Design the trigger that starts the motor of a hand-held tool. The datum is its pivot, a 2 mm pin. "In" is toward the grip's middle.

- It comes out through a slot 10.5 mm wide, from 18.5 mm below the pivot to 3.5 mm above. The wall lies 3.5 to 5.5 mm out in the middle. It is curved, and 5 mm to either side its inner face lies 3.1 mm out.
- A switch lever waits 12 mm in and 13 mm below. It must be pushed in about 1.5 mm.
- A return spring, 5.6 mm across, stands on a board 21.5 mm in and 24.5 mm below. It should be 11.5 mm long at rest, where it gives 2.7 N.
- Two housing ribs end the stroke at 7°. They lie 15.1 mm in and 24 mm below, and start 3.4 mm to either side of the middle. Their faces are upright and 1.5 mm high.
- It must not swing out of the slot when released.
- One finger works it, with about 5 N to start and up to 30 N in abuse.
- It is worked over a thousand times a day; 500 are needed a year.

Over a thousand pulls a day on a plain steel pin call for a material that slides without grease, so this is acetal. The shape is one outline, 10 mm thick, and can be milled from plate without a mould. It has 0.25 mm of play on each side in the slot.

The finger piece reaches 21 mm out from the pivot. On the inside a leg hangs down 29 mm, with a flat face 12 mm in. That one face does three jobs: it pushes the switch lever, seats the spring and lands on the ribs. At 7° it moves 1.6 mm at the switch.

The spring sits in a well 6 mm wide and 2 mm deep. The well ends 3 mm from the middle, so the ribs land on solid material beside it. At 30 N on the tip the ribs take about 30 N. The face lands on them tilted by 7°, so it bears only on their lower edges, over 2 × 1.6 = 3.2 mm. At a yield stress of about 55 MPa these bed in until the contact is 0.17 mm high. That takes only 0.02 mm, and the stop holds.

A small lip below the slot stays behind the wall and stops the trigger from swinging out. The spring holds it there with 2.7 × 24.5 = 66 N mm, so a touch of less than about 2.6 N on the tip, 25 mm from the pivot, doesn't move it. A hand that grasps the trigger along with the grip easily reaches the 5 N that start the motor, so fingers must stay off it until the motor is to run.

CAD program (CadQuery, mm):

```python
"""Trigger. The pivot is the origin, with x in, y up and z along the pin; the outline's numbers are from a frame in which the pivot lies at TRIGGER_PIVOT."""

import cadquery as cq

SWITCH_SCREWS = (213.5, 246)
TRIGGER_W = 10
TRIGGER_PIVOT = (-15.5, 238)
TRIGGER_HOLE = 2.1
TRIGGER_LEG_X, TRIGGER_WELL = -3.5, (6, 2)  # its spring stands on the switch board, round the lower screw's head
TRIGGER_OUTLINE = [(-12.5, 241, 2), (-20, 241, 2), (-40, 222.5, 1.5), (-27, 225, 6), (-22, 220.6, 1), (-18.5, 220.6, 1.6), (-18.5, 217, 0.5), (-12, 217, 3), (-7, 209, 1),
                   (TRIGGER_LEG_X, 209, 0.5), (TRIGGER_LEG_X, 227.5, 0.5), (-12.5, 229, 3)]


def outline(corners):
    """A polygon; a third number rounds that corner."""
    points = [c[:2] for c in corners]
    sketch = cq.Sketch().polygon(points + points[:1])
    for x, y, r in (c for c in corners if len(c) > 2):
        sketch = sketch.reset().vertices(cq.selectors.NearestToPointSelector((x, y, 0))).fillet(r)
    return sketch.reset()


TRIGGER_WELL_AT = (TRIGGER_LEG_X - TRIGGER_PIVOT[0], SWITCH_SCREWS[0] - TRIGGER_PIVOT[1], 0)

well_d, well_depth = TRIGGER_WELL
well = cq.Workplane("YZ", origin=TRIGGER_WELL_AT).circle(well_d / 2).extrude(-well_depth)

result = (
    cq.Workplane("XY")
    .placeSketch(outline([(x - TRIGGER_PIVOT[0], z - TRIGGER_PIVOT[1], r) for x, z, r in TRIGGER_OUTLINE]))
    .extrude(TRIGGER_W / 2, both=True)
    .faces(">Z")
    .workplane(origin=(0, 0, 0))
    .hole(TRIGGER_HOLE)
    .cut(well)
)
```
